The front shield carries a servo motor's drive-end bearing and stator and bolts the motor to its machine, in oil mist; 12,000 are needed a year. From the flange face (z to the rear, y up, angles from x), the machine takes a 155 square FF165 flange with a spigot 130 j6 standing 3.5 forward and four M10 screws with 18 washers at 45° on a 165 circle, driven from behind; the 72 x 17 bearing lies from z 13.5 to 30.5, held both ways; and the stator, 153 across, sits at z 36 on two 8 mm dowels, 11 deep, at radius 75, 28° and 208°, pulled on by four M8 screws at radius 75, −25° and every 90°, with tips at z 9. The winding fills radii 45.6 to 63.3 behind z 19.6, and the loads are 1,620 N across the bearing, 300 N along it and 25 N m from the stator.

The bearing must run true to the spigot, and the stator must sit square to both. I die-cast the shield in A380 and turn spigot, flange face and bearing seat from the flange side in one chucking.

The bearing rests against a shoulder at z 30.5. A circlip groove, 75 x 2.65, holds it in front. A web 4.1 thick with eight ribs joins the hub to the wall; the ribs end at z 15, which leaves 4.6 to the winding.

Behind the flange the body is a cross, so the M10 screws reach their ears between its arms. The spot faces are 20 wide and lie 0.9 outside the hole centres, clear of the flanks. The ears' backs are sunk inside a rim, which saves metal where the flange is 11 thick.

The M8 threads begin at z 24 and hold 15 of each screw, nearly twice its diameter. All posts are cored, so that they don't shrink into pores round the threads.

CAD program (CadQuery, mm):

```python
"""Front shield."""

import math
import cadquery as cq

FLANGE = 155
FLANGE_CORNERS, FLANGE_ROUND = 190, 2.5
FLANGE_T = 11
MOUNT_CIRCLE, MOUNT_HOLE = 165, 11  # IEC 60072 flange FF165
WASHER_SEAT_D, WASHER_SEAT_OUT, WASHER_SEAT_T = 20, 0.9, 7.3  # for an M10 washer to ISO 7092
SPIGOT_D, SPIGOT_H = 130, 3.5  # IEC 60072, j6
SHEET = 0.5
STATOR_SHEETS = 82  # the stack is gauged under load to within 0.25, by a sheet more or less
FRONT_L = 36
STACK_L = STATOR_SHEETS * SHEET
CAST_HALF = 77
FLANK, VALLEY_R = 30, 6
SCREW_R = 75
TIE_ANGLE, SHIELD_SCREW_ANGLE = -25, 28
TIE_THREAD_AT = 24
DOWEL_D, DOWEL_L, DOWEL_OUT = 8, 60, 8
STOCK = 0.6
DRAFT_OUT, DRAFT_IN, DRAFT_LOW = 1, 2, 4
CAST_EDGE = 1.2
FRONT_PARTING = 6
SPIGOT_INSIDE_R, HUB_R, HUB_FACE, RECESS_FLOOR = 60, 40.5, 1.5, 4.5
FRONT_FLOOR, FRONT_WEB, FRONT_RIB_TOP, EAR_T, EAR_RIM = 4.5, 8.6, 15, 7.6, 2.4
ROOM_HALF, ROOM_CORNER = 73.6, 2.6
FRONT_BEARING = (35, 72, 17)  # 6207
FRONT_BEARING_AT = 13.5
BORE_CLIP_GROOVE = 75
BORE_CLIP_SLOT = 2.65
COLLAR_AT = FRONT_BEARING_AT + FRONT_BEARING[2]
THREADS = {2: (0.4, 1.6), 2.5: (0.45, 2.05), 3: (0.5, 2.5), 4: (0.7, 3.3), 5: (0.8, 4.2), 6: (1, 5), 8: (1.25, 6.8), 12: (1.75, 10.2)}
TIE_TAP = (8, 17, 19)
TIE_HOLE = 9
DRILL_POINT = 140
FRONT_DOWEL_DEPTH = DOWEL_L - STACK_L - DOWEL_OUT


def polar(radius, angle):
    return (radius * math.cos(math.radians(angle)), radius * math.sin(math.radians(angle)))


def turn_by(corners, angle):
    c, s = polar(1, angle)
    return [(p[0] * c - p[1] * s, p[0] * s + p[1] * c, *p[2:]) for p in corners]


def all_round(corners, count=4):
    return [p for k in range(count) for p in turn_by(corners, 360 * k / count)]


TIE_SCREWS = all_round([polar(SCREW_R, TIE_ANGLE)])
SHIELD_SCREWS = all_round([polar(SCREW_R, SHIELD_SCREW_ANGLE)])
DOWELS = SHIELD_SCREWS[::2]
MOUNT_HOLES, WASHER_SEATS = (all_round([polar(MOUNT_CIRCLE / 2 + out, 45)]) for out in (0, WASHER_SEAT_OUT))


def rounded(corners):
    """Each corner as (start, middle, end) of its arc; a sharp corner gives the same point three times."""
    for k, p in enumerate(corners):
        here = cq.Vector(*p[:2])
        if len(p) < 3 or not p[2]:
            yield here, here, here
            continue
        back, ahead = ((cq.Vector(*corners[i % len(corners)][:2]) - here).normalized() for i in (k - 1, k + 1))
        half = back.getAngle(ahead) / 2
        leg = p[2] / math.tan(half)
        yield here + back * leg, here + (back + ahead).normalized() * (p[2] / math.sin(half) - p[2]), here + ahead * leg


def outline(corners, plane="XY", z=0):
    """A closed wire through corners, each rounded by its own radius."""
    arcs = list(rounded(corners))
    here = arcs[0][0]
    path = cq.Workplane(plane, origin=(0, 0, z)).moveTo(here.x, here.y)
    for start, middle, end in arcs:
        if start != here:
            path = path.lineTo(start.x, start.y)
        if end != start:
            path = path.threePointArc((middle.x, middle.y), (end.x, end.y))
        here = end
    return path.close()


def inset(corners, by):
    """The same outline, with every side moved inward."""
    points = [cq.Vector(*p[:2]) for p in corners]
    way = math.copysign(1, sum(a.cross(b).z for a, b in zip(points, points[1:] + points[:1])))
    moved = []
    for p, before, here, after in zip(corners, points[-1:] + points, points, points[1:] + points[:1]):
        a, b = (here - before).normalized(), (after - here).normalized()
        shift = cq.Vector(0, 0, way).cross(a + b) * (by / (1 + a.dot(b)))
        radius = p[2] - by * math.copysign(1, way * a.cross(b).z) if len(p) > 2 and p[2] else 0
        moved.append((here.x + shift.x, here.y + shift.y, radius))
    return moved


def drafted(plan, start, end, draft, edge=0):
    """A plan (corners, or a sketch) at height start, narrowing by the draft toward end, where its edge is rounded."""
    depth = abs(end - start)
    if isinstance(plan, list):
        narrowed = inset(plan, depth * math.tan(math.radians(draft)))
        prism = cq.Workplane(obj=cq.Solid.makeLoft([outline(plan, z=start).val(), outline(narrowed, z=start + depth).val()], True))
    else:
        prism = cq.Workplane("XY", origin=(0, 0, start)).placeSketch(plan).extrude(depth, taper=draft)
    if edge:
        prism = prism.faces(">Z").edges().fillet(edge)
    return prism if end > start else prism.mirror("XY", (0, 0, start))


def turned(profile):
    """A profile of (radius, z) corners, revolved about z."""
    return outline(profile, "XZ").revolve(360, (0, 0, 0), (0, 1, 0))


def disc(radius, at=(0, 0)):
    return cq.Sketch().push([at]).circle(radius)


def drill_tip(d):
    return d / 2 / math.tan(math.radians(DRILL_POINT / 2))


def stepped_hole(d, depth, pilot, pilot_depth, lead=0.3):
    """A chamfered hole below z = 0 that ends in its pilot drill's point."""
    return turned([(0, 0), (d / 2 + lead, 0), (d / 2, -lead), (d / 2, -depth), (pilot / 2, -depth), (pilot / 2, -pilot_depth), (0, -pilot_depth - drill_tip(pilot))])


def tapped(size, depth, drilled):
    return stepped_hole(size, depth, THREADS[size][1], drilled, 0.1)


def dowel_hole(depth):
    return stepped_hole(DOWEL_D, depth, DOWEL_D - 0.2, depth + 0.7)


def lobes(half, flank_in=0):
    """The cross-shaped outline, half wide; its corners are concentric with the tie screws, unless its flanks are set in."""
    x, y = polar(SCREW_R, -TIE_ANGLE)
    c, s = polar(1, FLANK)
    flank = x * s + y * c + half - x - flank_in
    corner = (flank - half * s) / c
    return all_round([(half, -corner, half - x), (half, corner, half - x), (flank / (s + c), flank / (s + c), VALLEY_R)])


def corner_notch(half, angle, radius, screw_r=SCREW_R):
    """A notch round a screw, its walls square to the two faces of its corner: where it leaves the side, its apex, and where it leaves the flank."""
    side = math.copysign(1, angle)
    flank = cq.Vector(*polar(1, side * (90 - FLANK)))
    apex = cq.Vector(*polar(screw_r, angle)) - cq.Vector(*polar(radius / math.sin(math.radians(45 - FLANK / 2)), side * (45 - FLANK / 2)))
    reach = cq.Vector(*lobes(half)[1][:2]).dot(cq.Vector(flank.x, abs(flank.y)))
    return cq.Vector(half, apex.y), apex, apex + flank * (reach - apex.dot(flank))


def shell_room(tie_post, other_post, half=ROOM_HALF, tie=(SCREW_R, TIE_ANGLE)):
    """The inside of a casting: it follows the outline, and leaves a post of the given radius in each corner."""
    posts = [[(p.x, p.y, r) for p, r in zip(corner_notch(half, angle, radius, screw_r), (ROOM_CORNER, radius, ROOM_CORNER))]
             for screw_r, angle, radius in ((*tie, tie_post), (SCREW_R, SHIELD_SCREW_ANGLE, other_post))]
    return all_round([*reversed(posts[0]), *posts[1], (*lobes(half)[2][:2], VALLEY_R + CAST_HALF - half)])


def core_pin(d, at, start, end, draft=DRAFT_IN, edge=0.8):
    return drafted(disc(d / 2, at), start, end, draft, edge)


def ribs(hub, start, end):
    """Eight ribs from a hub to the wall; the rounds at their roots are left off."""
    return [drafted(turn_by([(hub, -2), (reach, -2), (reach, 2), (hub, 2)], 45 * k), start, end, DRAFT_LOW, 1) for k, reach in enumerate((ROOM_HALF + 1.5, 70) * 4)]


FRONT_FACE = [(FLANGE_CORNERS / 2 + 1, 0), (SPIGOT_D / 2, 0, 0.5), (SPIGOT_D / 2, 0.5 - SPIGOT_H), (SPIGOT_D / 2 - 0.5, -SPIGOT_H), (SPIGOT_INSIDE_R - 3, -SPIGOT_H)]
FRONT_BORE = [(HUB_R + 2, HUB_FACE), (FRONT_BEARING[1] / 2 + 0.5, HUB_FACE), (FRONT_BEARING[1] / 2, HUB_FACE + 0.5), (FRONT_BEARING[1] / 2, COLLAR_AT, 0.5), (30, COLLAR_AT)]


def flange_outline(rim=0):
    return (
        cq.Sketch()
        .rect(FLANGE - 2 * rim, FLANGE - 2 * rim)
        .circle(FLANGE_CORNERS / 2 - rim, mode="i")
        .vertices()
        .fillet(FLANGE_ROUND)
    )


def front_shield_casting():
    seat, front, rear = FRONT_BEARING[1] / 2, -SPIGOT_H - STOCK, FRONT_L + STOCK
    shield = (
        drafted(flange_outline(), FRONT_PARTING, -STOCK, 2 * DRAFT_OUT, CAST_EDGE)
        .union(drafted(flange_outline(), FRONT_PARTING, FLANGE_T, DRAFT_OUT))
        .cut(drafted(flange_outline(EAR_RIM), FLANGE_T, EAR_T, 2 * DRAFT_LOW, 0.8))  # the ears' backs are sunk inside a rim
        .union(drafted(lobes(FLANGE / 2, FLANGE / 2 - CAST_HALF), FRONT_PARTING, rear, DRAFT_OUT, CAST_EDGE))
        .union(drafted(disc(SPIGOT_D / 2 + STOCK + 0.2), 0, front, DRAFT_LOW))
        .cut(drafted(shell_room(7.2, 6.5), rear, FRONT_FLOOR, DRAFT_IN, 1.2))
        .union(turned([(0, FRONT_FLOOR - 1), (64, FRONT_FLOOR - 1), (61.8, FRONT_WEB, 3), (41.6, FRONT_WEB, 2), (40.3, COLLAR_AT + 3.5, 1.5), (0, COLLAR_AT + 3.5)]))  # web and hub
    )
    for rib in ribs(39, FRONT_FLOOR - 1, FRONT_RIB_TOP):
        shield = shield.union(rib)
    shield = shield.cut(turned([
        (0, front), (SPIGOT_INSIDE_R + 0.1, front), (SPIGOT_INSIDE_R - 0.6, RECESS_FLOOR, 3), (HUB_R + 0.3, RECESS_FLOOR, 1.5), (HUB_R - 0.1, HUB_FACE - STOCK),
        (seat - 0.3, HUB_FACE - STOCK), (seat - 1.2, COLLAR_AT - STOCK, 1), (31.5, COLLAR_AT - STOCK), (31.1, COLLAR_AT + 3.5), (0, COLLAR_AT + 3.5)]))
    for tie, dowel in zip(TIE_SCREWS, SHIELD_SCREWS):  # every post is cored
        shield = (
            shield.cut(core_pin(TIE_HOLE + 1, tie, rear, TIE_THREAD_AT, edge=0.4))
            .cut(core_pin(6.3, tie, TIE_THREAD_AT, FRONT_FLOOR + 0.5))
            .cut(core_pin(DOWEL_D - 0.6, dowel, rear, FRONT_FLOOR, 1.5 if False else DRAFT_IN, 0.8) if False else core_pin(DOWEL_D - 0.6, dowel, rear, FRONT_FLOOR, 1.5))
        )
    return shield


shield = (
    front_shield_casting()
    .cut(turned([(FRONT_FACE[0][0], -6), *FRONT_FACE, (FRONT_FACE[-1][0], -6)]))
    .cut(turned([(0, 0), (FRONT_BORE[0][0], 0), *FRONT_BORE, (0, COLLAR_AT)]))
    .cut(cq.Workplane("XY", origin=(0, 0, FRONT_BEARING_AT - BORE_CLIP_SLOT)).circle(BORE_CLIP_GROOVE / 2).extrude(BORE_CLIP_SLOT))
    .cut(cq.Workplane("XY", origin=(0, 0, FRONT_L)).rect(2 * FLANGE, 2 * FLANGE).extrude(5 * STOCK))
)
for p in TIE_SCREWS:
    shield = shield.cut(tapped(*TIE_TAP).translate((*p, TIE_THREAD_AT)))
for p in DOWELS:
    shield = shield.cut(dowel_hole(FRONT_DOWEL_DEPTH).translate((*p, FRONT_L)))
# spot-faced a little outward, clear of the flanks
shield = shield.cut(cq.Workplane("XY", origin=(0, 0, WASHER_SEAT_T)).pushPoints(WASHER_SEATS).circle(WASHER_SEAT_D / 2).extrude(FLANGE_T))
shield = (
    shield.copyWorkplane(cq.Workplane("YX"))
    .pushPoints(MOUNT_HOLES)
    .cskHole(MOUNT_HOLE, MOUNT_HOLE + 0.6, 90, FLANGE_T)
)

result = shield
```
